One side of a robot's wrist has a belt room that must be closed against spatter and splashes, IP64. Positions are on the room's flat face, from its middle, with X through both pulley axes.

- The face is a long oval, 250 x 125 mm. The room in it is 98 mm wide, round the pulley axes at X ±62.5.
- Belt parts stand up to 0.5 mm below the face, so nothing may reach inward.
- The rim has twelve M4 threads, 10 mm deep: five on a 55.5 mm radius round each end, and one at Y ±55.5 in the middle.
- Fitters must reach the shaft ends with the cover on. At X +62.5 they need 70 mm, later closed by a plate 100 mm across with twelve M4 screws on an 88 mm circle. At X -62.5 a pressed cap, 52 x 7 mm, closes the opening.
- The wrist swings close to people and workpieces: no sharp edges, no heads standing out.

Quantity: 1,000 a year.

The belt parts leave no room for a lip or rib inside, so the cover is a solid slab with a flat underside, 12 mm thick. That thickness holds the pressed cap's 7 mm, sinks the screw heads and leaves metal for the plate's threads.

It is sand cast in A356. The oval outline and the 10 mm rounding round the top come from the pattern, and only the joint face with its chamfer, the seats and the holes are milled.

The cover is about 253 x 128 mm, so a square milled underside would stand about 1.5 mm over the wrist's face all round, with a sharp edge. A 1.5 mm chamfer takes that edge off, and brings the underside to the face's 250 x 125 mm. The edge of the plate's seat has a 0.2 mm chamfer. The counterbores run out into the rounding, so their edges are broken by 0.2 mm with a hand deburring tool, which follows the curve.

The twelve rim screws sit in 8.5 mm counterbores, 7 mm deep, with 5 mm of metal under the heads. No M4 head stands out.

At X +62.5 a seat 101 mm across is faced 1.5 mm deep for the closing plate, round a 76 mm opening. The M4 threads go right through. The seat comes within 1 mm of the rim's counterbores, so it can't grow. At X -62.5 a plain 52 mm bore takes the pressed cap.

Joint sealant on the milled face and under the closing plate keeps water out. The plate's threads open into the room, so its screws are set in thread locker, which seals them.

CAD program (CadQuery, mm):

```python
"""Left cheek cover."""

import math
import cadquery as cq

STOCK = 3  # machining stock on castings
DRAFT = 1.5
LEAD = 0.5
CLEAR = {4: 4.5}


def polar(r, angle):
    return r * math.cos(math.radians(angle)), r * math.sin(math.radians(angle))


BELT_SPAN = 125
CHEEK_R = 64
CAP_D = 100
COVER_HIGH, COVER_ROUND, COVER_GRIP = 12, 10, 5  # the cast covers round the cheeks off, and their screws are sunk
COVER_SPOTS = tuple((end * BELT_SPAN / 2 + x, y) for end in (1, -1) for x, y in (polar(55.5, 90 - end * 90 + a) for a in (-90, -45, 0, 45, 90))) + ((0, 55.5), (0, -55.5))
CLOSING_CAP = (52, 7)  # this cover has a screwed cap (the closing plate) at X +62.5, and a pressed one at X -62.5
COVER_EDGE = (
    cq.Sketch()
    .rect(BELT_SPAN + 2 * CHEEK_R + 0.2, 2 * CHEEK_R)
    .vertices()
    .fillet(CHEEK_R - 0.1)
)
COVER_CHAMFER = 1.5  # round the underside, which would stand so far over the wrist's face
EDGE_BREAK = 0.2  # on the cap's seat; the counterbores run out into the rounding, and their edges are broken as much by hand
CAP_SINK_IN = 1.5  # the cap's seat is faced so deep


def cover_casting():
    return (
        cq.Workplane("XY", origin=(0, 0, -STOCK))
        .placeSketch(COVER_EDGE)
        .extrude(COVER_HIGH + STOCK, taper=DRAFT)
        .faces(">Z")
        .edges()
        .fillet(COVER_ROUND)
    )


def make_right_cheek_cover():
    over = STOCK + 0.5
    facing = (
        cq.Workplane("XY", origin=(0, 0, -over))
        .rect(BELT_SPAN + 2 * CHEEK_R + 6, 2 * CHEEK_R + 6)
        .extrude(over)
    )
    return (
        cover_casting()
        .cut(facing)
        .faces("<Z")
        .edges()
        .chamfer(COVER_CHAMFER)
        .faces(">Z")
        .workplane(origin=(0, 0, COVER_HIGH))
        .pushPoints(COVER_SPOTS)
        .cboreHole(CLEAR[4], 8.5, COVER_HIGH - COVER_GRIP)
    )


def make_left_cheek_cover():
    cap = (BELT_SPAN / 2, 0, COVER_HIGH)
    closing_cap = (-BELT_SPAN / 2, 0, COVER_HIGH)
    cover = (
        make_right_cheek_cover()
        .faces(">Z")
        .workplane(origin=cap)
        .circle((CAP_D + 1) / 2)
        .cutBlind(-CAP_SINK_IN)
        .edges(cq.selectors.NearestToPointSelector(cap))
        .chamfer(EDGE_BREAK)
    )
    cover = (
        cover.faces(">Z")
        .workplane(offset=-CAP_SINK_IN, origin=cap)
        .cskHole(76, 76 + 2 * LEAD, 90)
    )
    cover = (
        cover.faces(">Z")
        .workplane(origin=closing_cap)
        .cskHole(CLOSING_CAP[0], CLOSING_CAP[0] + 2 * LEAD, 90)
    )
    # A bolt circle that straddles its plane's X axis.
    return (
        cover.faces(">Z")
        .workplane(offset=-CAP_SINK_IN, origin=cap)
        .polarArray(88 / 2, 15, 360, 12)
        .hole(4)
    )


result = make_left_cheek_cover()
```
